Four of these boxes go in each cabinet, 80,000 a year, and each carries 10 kg of paper or small goods, with an 80 mm stack of A4 lying flat. They run between slides whose faces are 323.8 mm apart. Heights count from the underside of the floor and depths from the drawer's face; there is 108 mm of height and 376 mm of depth, and above the slides, from 47.5 mm up, 350 mm of width. Each slide has an 8 mm wide hook 65 mm back and 32.5 mm up, another, 8 mm high and 1 mm thick, 348 mm back and 30 mm up, and a 6 mm barb 44 mm back and 30 mm up. The hooks lift the box with up to 60 N a side. A separate front, 26 mm deep, has a 5 mm upturned edge whose inner face is 25.2 mm back and whose top is 5 mm below the floor, and M4 screw tabs outside the walls, 34 mm back and 70 mm up. Hands reach in all day.

Folded from one 0.6 mm steel blank, the box has no welds. It is 93 mm high, which leaves 92 mm above the floor for the 80 mm stack, and 366 mm deep to the back wall.

Bare sheet edges would cut hands, so the upper edges turn outwards 8 mm and then down; this also stiffens the walls. The first 26 mm of each side stay unturned, to fit inside the front. The front's top flange shields that bare edge from above, but a fingertip can still get under it, and a square edge could cut it anywhere along those 26 mm. So the edge is deburred, and rounded by 0.2 mm on both faces, before coating. The floor's front edge drops 8 mm as a lip that hooks inside the front's upturned edge, and leaves one screw a side to hold the front.

Windows in the walls take the slides' hooks and barbs, so the slides need no screws. The rear hook stands on edge and bears on only 1 mm, but with about half of a side's load that is still just 30 / (1 x 0.6) = 50 MPa. The back has a tab at each end, 28 mm high, which passes through a slot in the side wall and is bent flat by hand. The die forms rims and lip, the brake raises the back and then the sides, and powder coat covers the cut edges.

The part in FreeCAD (millimetres):

```python
"""Drawer body. The floor's lip hooks into the front's lower return. Origin: level with the floor's underside, in the middle of the drawer's face."""

import FreeCAD as App
import Part
from FreeCAD import Vector
from math import pi

T = 0.6
TF = 0.8
PLAY, SEAM, FIT = 0.2, 0.3, 0.5                          # room in one punched hole, in a seam, and between coated, folded parts
CORNER = 1.5
EDGE_R = 0.2                                             # rounding of the sides' bare upper edge, ahead of the rim
FRONT_STEP = 27
FRONT_D = 26
FLOOR_Z, BOX_H, BOX_D, RIM = 10, 93, 366, 8
TAB_Z = 80
TAB_L = 16
BENT_TAB, BENT_H, SLOT_H = 10, 28, 34                    # tabs of the body that are bent by hand, and their slots
SLIDE_W = 13.1
SLIDE_X, SLIDE_Y, SLIDE_Z = 175, 33, 40
HOOK_W = 8
HOOK_Z = 2.5
CATCH = 6
HOOK_OUT, HOOK_IN, HOOK_REAR = 11, 32, 315               # from the slide's front end
HOOK_PUSH = 7
WINDOW_H = 10
WINDOW_STEP = 2
BOX_X = SLIDE_X - SLIDE_W
CLEAR = 5
FRONT_SCREW_Y = FRONT_D + TAB_L / 2

ROTATIONS = {
    "XY": App.Rotation(),
    "XZ": App.Rotation(Vector(1, 0, 0), 90),
    "YZ": App.Rotation(Vector(1, 1, 1), 120),
}


def folded(plane, points, start, end, t=T):
    """Sheet bent square: its section lies left of the points in plane, and runs from start to end on the third axis."""
    way = -1 if plane == "XZ" else 1                     # the normal of XZ points to -y
    path = [Vector(x, y, way * start) for x, y in points]
    left = [Vector(a.y - b.y, b.x - a.x, 0).normalize() for a, b in zip(path, path[1:])]
    other = [p + n * t for p, n in zip(path, [left[0], *(a + b for a, b in zip(left, left[1:])), left[-1]])]
    length = Vector(0, 0, way * (end - start))
    sheet = Part.Face(Part.makePolygon([*path, *other[::-1], path[0]])).extrude(length)
    inside, outside = [], []
    for p, q, a, b in zip(path[1:], other[1:], left, left[1:]):
        inner, outer = (q, p) if a.cross(b).z > 0 else (p, q)
        inside.append(inner + length * 0.5)
        outside.append(outer + length * 0.5)
    for radius, middles in ((t, inside), (2 * t, outside)):
        edges = [e for e in sheet.Edges if any(e.CenterOfMass.distanceToPoint(m) < 1e-4 for m in middles)]
        sheet = sheet.makeFillet(radius, edges)
    sheet.Placement = App.Placement(Vector(), ROTATIONS[plane])
    return sheet


def block(xs, ys, zs):
    """A box between two values on each axis."""
    spans = (xs, ys, zs)
    return Part.makeBox(*(b - a for a, b in spans), Vector(*(a for a, _ in spans)))


def hook_window():
    """Stepped window across x for a slide's front hook, which rests on z = 0."""
    side, top = HOOK_W / 2 + SEAM, WINDOW_H
    outline = [(-side, 0), (side, 0), (side, top), (-side - HOOK_PUSH, top), (-side - HOOK_PUSH, WINDOW_STEP), (-side, WINDOW_STEP), (-side, 0)]
    return Part.Face(Part.makePolygon([Vector(-2, y, z) for y, z in outline])).extrude(Vector(4, 0, 0))


tabs_bent = True

rim, low, tab_z, slide_z = BOX_H - T, BOX_H - RIM, TAB_Z - FLOOR_Z, SLIDE_Z - FLOOR_Z
wall, outside, unbent = (BOX_X - T, BOX_X), BOX_X + T + SEAM, BENT_TAB - (2 - 0.75 * pi) * T
lip, back_tab = FRONT_D - TF - PLAY, (tab_z - BENT_H / 2, tab_z + BENT_H / 2)


def wall_opening(y, z, length, height):
    """Rectangle through the side wall, centred on y and z."""
    return block(wall, (y - length / 2, y + length / 2), (z - height / 2, z + height / 2))


# inside the front the wall has no rim, and fingers can reach its upper edge
front_wall = block(wall, (TF + PLAY, FRONT_STEP), (CORNER, BOX_H - CORNER))
upper_edges = [
    e for e in front_wall.Edges
    if all(abs(v.Z - (BOX_H - CORNER)) < 1e-4 for v in e.Vertexes) and abs(e.Vertexes[0].Y - e.Vertexes[1].Y) > 1
]
front_wall = front_wall.makeFillet(EDGE_R, upper_edges)

body = folded("YZ", [(lip, -RIM), (lip, 0), (BOX_D, 0), (BOX_D, rim), (BOX_D + RIM, rim), (BOX_D + RIM, low)], 0, BOX_X - CORNER)
body = body.multiFuse([
    folded("XZ", [(0, 0), (BOX_X, 0), (BOX_X, BOX_H / 2)], lip + CORNER, BOX_D - CORNER),
    block(wall, (FRONT_STEP, BOX_D + RIM), (CORNER, BOX_H - CORNER)),
    folded("XZ", [(BOX_X, BOX_H / 2), (BOX_X, rim), (BOX_X + RIM, rim), (BOX_X + RIM, low)], FRONT_STEP, BOX_D - CORNER),
    front_wall,
]).removeSplitter()

# screw hole, windows for the slide's two hooks and its barb, slot for the back's tab
window = hook_window().mirror(Vector(0, 0, 0), Vector(0, 0, 1))
openings = [
    Part.makeCylinder(CLEAR / 2, T, Vector(BOX_X - T, FRONT_SCREW_Y, tab_z), Vector(1, 0, 0)),
    wall_opening(SLIDE_Y + HOOK_REAR + FIT - (HOOK_PUSH + 2) / 2, slide_z + HOOK_W / 2 - (HOOK_W + 1) / 2, HOOK_PUSH + 2, HOOK_W + 1),
    wall_opening(SLIDE_Y + HOOK_OUT, slide_z, CATCH + 2 * SEAM, CATCH + 2 * SEAM),
    wall_opening(BOX_D - T, tab_z, 3 * T, SLOT_H),
    window.translated(Vector(BOX_X, SLIDE_Y + HOOK_IN, slide_z + HOOK_Z)),
]
for opening in openings:
    body = body.cut(opening)

# the back's tabs pass through the sides and are bent flat
if tabs_bent:
    body = body.fuse(folded("XY", [(outside, BOX_D - BENT_TAB), (outside, BOX_D), (BOX_X - CORNER, BOX_D)], *back_tab))
else:
    body = body.fuse(block((BOX_X - CORNER, outside - 2 * T + unbent), (BOX_D - T, BOX_D), back_tab))

result = body.fuse(body.mirror(Vector(0, 0, 0), Vector(1, 0, 0))).removeSplitter()
Part.show(result)
```
